The front wheel of our tractor track is built from two identical pieces set back to back and joined at the wheel's middle plane. You are designing that piece, 4,000 a year.

Take the wheel's axis and middle plane as datum. Together the two must form a 16 × 3.00D rim for a 4.50-16 tyre with an inner tube: seats 405.6 mm across at the flanges, tapered 5°, and 76 mm between the flanges. The tyre is levered on by hand. The tube's valve needs an 11.5 mm hole. At the centre the piece fits a 60 mm hub nose, with its outer face 25.5 mm from the middle plane. The track pulls on the wheel with up to 13.2 kN, square to the axle. Mud and slush get everywhere.

I make disc and half rim in one pressing, so there is no separate rim to roll and join. It is 3 mm DC01, a soft sheet that takes the shape, from a laser-cut round blank. Bend radii are kept generous, from 6 mm at the flange to 120 mm on the disc.

From the hub the disc slopes in to the middle plane. There it lies flat in a ring about 20 mm wide, where the two pieces can be spot welded. At the hub the discs stand apart, which braces the wheel sideways. Outside the ring the wall slants out to the bead seat, so the pair forms a V-shaped well for the bead while the tyre is levered on.

The flange ends in an outward curl, trimmed flat. The valve hole goes through the slanting wall. Both pieces have it, so one tool serves, and a rubber plug shuts the spare. Paint follows welding.

CAD program (FreeCAD, mm):

```python
"""Wheel half."""

import FreeCAD as App
import Part
from FreeCAD import Vector
from math import radians, tan

RIM_R, RIM_W, RIM_FLANGE, WELL_R, WHEEL_T = 202.8, 76, 219, 168, 3  # 16 x 3.00 D rim
BEAD_TAPER, BEAD_SEAT, RIM_LIP = 5, 20, 12  # its bead seats, and the curl of its flanges
DISC_Z = 24
VALVE_HOLE = 11.5
HUB_NOSE = 60
WELD_FIT = 0.4


def band(line, radii, thick):
    """The section of a bent plate, from its middle line and inside radii."""
    edges = []
    # up the left side of the line, then back along the other
    for pts, bends in ((line, radii), (line[::-1], radii[::-1])):
        ways = [(b - a).normalize() for a, b in zip(pts, pts[1:])]
        sides = [Vector(-w.z, 0, w.x) * (thick / 2) for w in ways]
        start, end = pts[0] + sides[0], pts[-1] + sides[-1]
        for i, r in enumerate(bends):
            turn = ways[i].getAngle(ways[i + 1])
            setback = (r + thick / 2) * tan(turn / 2)
            a = pts[i + 1] - ways[i] * setback + sides[i]
            b = pts[i + 1] + ways[i + 1] * setback + sides[i + 1]
            bulge = (ways[i] - ways[i + 1]).normalize() * ((b - a).Length / 2 * tan(turn / 4))
            edges += [Part.LineSegment(start, a), Part.Arc(a, (a + b) * 0.5 + bulge, b)]
            start = b
        edges += [Part.LineSegment(start, end), Part.LineSegment(end, pts[-1] - sides[-1])]
    return Part.Face(Part.Wire([e.toShape() for e in edges]))


def bead_seat(z, under=0):
    """The point of the rim's tapered seat at z, or so far under it."""
    return Vector(RIM_R - under - (RIM_W / 2 - z) * tan(radians(BEAD_TAPER)), 0, z)


FLANGE_Z = (RIM_W + WHEEL_T) / 2
WELL_FOOT = Vector(WELL_R, 0, WHEEL_T / 2)
WELL_BRIM = bead_seat(FLANGE_Z - BEAD_SEAT, WHEEL_T / 2)
WHEEL_LINE = [
    Vector((HUB_NOSE + WELD_FIT) / 2, 0, DISC_Z),
    Vector(88, 0, DISC_Z),
    Vector(140, 0, WHEEL_T / 2),
    WELL_FOOT,
    WELL_BRIM,
    bead_seat(FLANGE_Z, WHEEL_T / 2),
    Vector(RIM_FLANGE - 2.5, 0, FLANGE_Z),
    Vector(RIM_FLANGE, 0, FLANGE_Z + RIM_LIP),
]
WHEEL_RADII = (120, 25, 8, 8, 6, 8)
VALVE_MID = (WELL_FOOT + WELL_BRIM) * 0.5
WELL_SLOPE = WELL_BRIM - WELL_FOOT
VALVE_AXIS = Vector(-WELL_SLOPE.z, 0, WELL_SLOPE.x).normalize()

half = band(WHEEL_LINE, WHEEL_RADII, WHEEL_T).revolve(Vector(0, 0, 0), Vector(0, 0, 1), 360)

# the lip is trimmed flat
trim = Part.makeCylinder(
    RIM_FLANGE + 2 * WHEEL_T, RIM_LIP, Vector(0, 0, FLANGE_Z + RIM_LIP - 1)
)
half = half.cut(trim)

valve_hole = Part.makeCylinder(
    VALVE_HOLE / 2, 4 * WHEEL_T, VALVE_MID - VALVE_AXIS * (2 * WHEEL_T), VALVE_AXIS
)
half = half.cut(valve_hole)

result = half
Part.show(result)
```
